- Visible upper skin of a robotic mower. It hides the deck's screws and covers the wheel tops.
- Datum: ground under the drive axle's middle, x to the tail.
- Its edge rests on the body shell along a closed line from x -184 to 340, up to y ±179, which rises from z 168 at the nose to 225 over the wheels.
- Wheel tops: z 211, y ±149 to ±175. They shift 5 mm against the cover in a collision.
- The shell's deck has its underside at z 179, with eight 3 x 9 mm slots near x -60, 20, 106 and 190, at y ±66, ±70, ±68 and ±60.
- A trim ring lies in the middle, x -118 to 258, y ±80, foot at z 200 to 210.
- A stop button, x 251 to 299, y ±42, moves down through the skin.
- No visible fasteners. Sun and rain.
- One per mower, 60,000 a year.

The wheels stand far above the deck, close to the cover's edge, so a plain dome would have to be tall everywhere. I keep the dome low and raise a hump over each wheel. Its underside passes about 11 mm above the tyre at the closest, more than the 5 mm of collision travel.

It is moulded in ASA, 3 mm thick, coloured through, so scratches and sun show little. The parting line follows the rim, where the edge turns down onto the shell.

Round the central opening, a ledge 9 mm wide supports the trim ring, except at the tail: there the stop button's opening runs into the central one and cuts the ledge away between y ±43, and the trim bridges the break. Eight hooks hang from this ledge down to the deck, so the trim hides them. They are about 24 to 30 mm long and only 1.8 mm thick, and a 0.7 mm barb strains them by less than 0.5%.

In plan, the opening for the stop button leaves 1.3 mm at its back, but its sides' gap narrows toward the front, to 0.6 mm at x 251. The button tapers by 3° a side from its foot at z 187, so at the skin, some 10 mm higher there, about 1.1 mm is left, and it moves freely.

The model, in FreeCAD:

```python
"""Top cover."""

import math

import FreeCAD as App
import Part
from FreeCAD import Vector

WALL = 3
SKIN = 2.5
LEAST_DRAFT = 0.6
SHUT_OFF = 3
HOOK_T, BARB = 1.8, 0.7
SIDES = (-1, 1)
COVER_EDGE = [(-184, 0, 168), (-181, -47, 168), (-170, -93, 168), (-150, -134, 168), (-120, -161, 169), (-89, -171, 186), (-51, -177, 213), (0, -179, 225), (51, -177, 213), (86, -173, 188), (118, -169, 175), (170, -160, 175), (231, -143, 177), (289, -112, 178), (328, -65, 180), (340, 0, 181)]
COVER_BASE = [168, 168, 168, 168, 169, 170, 172, 173, 174, 175, 175, 175, 177, 178, 180, 181]   # the edge's height without the wheel humps
TRIM_EDGE = [(-118, 0, 203), (-115, -22, 203), (-106, -43, 204), (-92, -60, 205), (-73, -72, 207), (-52, -78, 208), (-28, -80, 209), (3, -80, 209.5), (38, -80, 209.5), (72, -79, 209), (106, -78, 208), (148, -75, 206.5), (192, -70, 204), (228, -56, 202), (250, -30, 200), (258, 0, 199.5)]
DECK_Z = 179


def tan(degrees):
    return math.tan(math.radians(degrees))


def hook(length, width, t=HOOK_T):
    """A snap hook that hangs from z = length. Its barb points to +x and catches at z = 0; its stem widens toward the root, as does the steel that forms the barb."""
    lean, flare = length * tan(LEAST_DRAFT), length * tan(SHUT_OFF + LEAST_DRAFT)

    def level(x0, x1, w, z):
        corners = [Vector(x0, -w / 2, z), Vector(x1, -w / 2, z), Vector(x1, w / 2, z), Vector(x0, w / 2, z)]
        return Part.makePolygon(corners + corners[:1])

    stem = Part.makeLoft([level(-t, 0, width, 0), level(-t - lean, -lean, width + 2 * flare, length)], True, True)
    barb = Part.makeLoft([level(-t + 0.1, -0.6, width - 0.2, -3.6), level(-t, BARB, width, -0.6), level(-t, BARB, width, 0)], True, True)
    return stem.fuse(barb)


def half_line(points):
    """The cubic spline through these points at the parameters 0, 1, 2..., with set slopes at its ends."""
    n = len(points) - 1
    slopes, shares = [Vector(0, points[1].y, 0)], [0.0]
    for i in range(1, n):
        share = 1 / (4 - shares[-1])
        slopes.append(((points[i + 1] - points[i - 1]) * 3 - slopes[-1]) * share)
        shares.append(share)
    slopes.append(Vector(0, -points[-2].y, 0))
    for i in range(n - 1, 0, -1):
        slopes[i] = slopes[i] - slopes[i + 1] * shares[i]

    poles = [points[0], points[0] + slopes[0] * (1 / 3)]
    for i in range(1, n):
        poles.append(points[i] * 2 - points[i + 1] + (slopes[i] * 2 + slopes[i + 1]) * (1 / 3))
    poles += [points[n] - slopes[n] * (1 / 3), points[n]]
    curve = Part.BSplineCurve()
    curve.buildFromPolesMultsKnots(poles, [4] + [1] * (n - 1) + [4], [float(i) for i in range(n + 1)], False, 3)
    return curve


def ring(points):
    """The ring through these points, with one more between each two."""
    line = half_line([Vector(*p) for p in points])
    return [line.value(k / 2) for k in range(2 * len(points) - 1)]


def ring_wire(points):
    left = half_line(points).toShape()
    return Part.Wire([left, left.mirror(Vector(0, 0, 0), Vector(0, 1, 0))])


def tangents(points):
    def flip(p):
        return Vector(p.x, -p.y, p.z)

    closed = [flip(points[1]), *points, flip(points[-2])]
    return [((c - b).normalize() + (b - a).normalize()).normalize() for a, b, c in zip(closed, closed[1:], closed[2:])]


def shifted(points, out=0.0, up=0.0):
    """The ring moved outward in plan, and up."""
    ways = [Vector(t.y, -t.x, 0).normalize() for t in tangents(points)]
    return [p + w * out + Vector(0, 0, up) for p, w in zip(points, ways)]


def blend(a, b, c, d, steps=5):
    """Rings on a smooth curve from a to d that leaves toward b and arrives from c."""
    shares = [k / steps for k in range(steps + 1)]
    return [[p * (1 - t) ** 3 + q * (3 * t * (1 - t) ** 2) + r * (3 * t * t * (1 - t)) + s * t ** 3 for p, q, r, s in zip(a, b, c, d)] for t in shares]


def inside(bands, wall):
    """The same bands one wall further in. They run upward and inward; the first ring keeps its height."""
    rings = [bands[0][0]] + [r for band in bands for r in band[1:]]
    moved = []
    for k, here in enumerate(rings):
        spans = [(rings[j], rings[j + 1]) for j in (k - 1, k) if 0 <= j < len(rings) - 1]
        row = []
        for i, (p, t) in enumerate(zip(here, tangents(here))):
            normals = [t.cross(b[i] - a[i]).normalize() for a, b in spans]
            first, last = normals[0], normals[-1]
            row.append(p - (first + last) * (wall / (1 + first.dot(last))))
        moved.append(row)
    moved[0] = [Vector(q.x, q.y, p.z) for p, q in zip(rings[0], moved[0])]
    starts = [sum(len(b) - 1 for b in bands[:k]) for k in range(len(bands))]
    return [moved[s:s + len(band)] for s, band in zip(starts, bands)]


def skin(bands):
    """The solid inside these bands of rings."""
    faces = [f for band in bands for f in Part.makeLoft([ring_wire(r) for r in band], False, len(band) == 2, False, 8).Faces]
    shell = Part.makeCompound(faces)
    shell.sewShape(1e-4)
    solid = Part.makeSolid(shell.Shells[0])
    if not solid.isValid():
        solid.fix(1e-7, 1e-7, 1.0)
    return solid


def chain(*rings):
    return [[a, b] for a, b in zip(rings, rings[1:])]


def hook_places(points, stations, out):
    """Hooks on a ring, both sides, that catch under the deck with their barbs toward the middle; each with the ring's height."""
    moved, ways = shifted(points, out), tangents(points)
    places = []
    for k in stations:
        for s in SIDES:
            turn = App.Rotation(Vector(0, 0, 1), -s * (math.degrees(math.atan2(ways[k].y, ways[k].x)) + 90))
            places.append((App.Placement(Vector(moved[k].x, -s * moved[k].y, DECK_Z - 0.05), turn), moved[k].z))
    return places


def cover_hooks():
    return hook_places(ring(TRIM_EDGE), (9, 15, 20, 24), -9.9)


def cover_rings():
    """The cover's top from its rim to the trim: a dome, with a hump over each wheel."""
    rim, trim = shifted(ring(COVER_EDGE), -3, 4.2), ring(TRIM_EDGE)
    base = ring([(x, y, z + 4.2) for (x, y, _), z in zip(COVER_EDGE, COVER_BASE)])
    rings = []
    for u in [1 - k / 7 for k in range(8)]:
        fall, rise = 0.45 * u + 0.55 * u * u, u * u * (2.15 - 1.15 * u)
        rings.append([Vector(t.x + (r.x - t.x) * u, t.y + (r.y - t.y) * u, t.z + (b.z - t.z) * fall + (r.z - b.z) * rise) for r, t, b in zip(rim, trim, base)])
    return rings


def cover_inner(wall):
    rings = inside([cover_rings()], wall)[0]
    return [shifted(cover_rings()[0], -1.5, -wall)] + rings[1:-1] + [shifted(ring(TRIM_EDGE), 0, -wall)]


def button_plan(gap=0.0, front=0.0):
    """The stop button in plan: a bar bent round the trim's end."""
    a, b = Vector(251 - front, 42 + gap, 0), Vector(292 + gap, 40 + gap, 0)
    c, d = Vector(261 - front, 0, 0), Vector(299 + gap, 0, 0)
    a2, b2 = Vector(a.x, -a.y, 0), Vector(b.x, -b.y, 0)
    edges = [Part.Arc(a2, c, a).toShape(), Part.makeLine(a, b), Part.Arc(b, d, b2).toShape(), Part.makeLine(b2, a2)]
    return Part.Face(Part.Wire(edges))


def make_top_cover():
    edge, top, under, trim = ring(COVER_EDGE), cover_rings(), cover_inner(WALL), ring(TRIM_EDGE)
    land = shifted(edge, 0, 1.2)
    nosing = blend(land, shifted(edge, -0.2, 2.6), shifted(edge, -1.3, 3.7), top[0], 3)
    cover = skin([[edge, land], nosing, top, *chain(trim, shifted(trim, -9), shifted(trim, -9.1, -SKIN), under[-1]), under, *chain(under[0], shifted(edge, -3.4), edge)])
    cover = cover.cut(button_plan(1.3, 25).translated(Vector(0, 0, 184)).extrude(Vector(0, 0, 210 - 184)))
    return cover.fuse([hook(z - DECK_Z - 0.5, 8, HOOK_T).transformed(place.toMatrix()) for place, z in cover_hooks()])


result = make_top_cover()
Part.show(result)
```
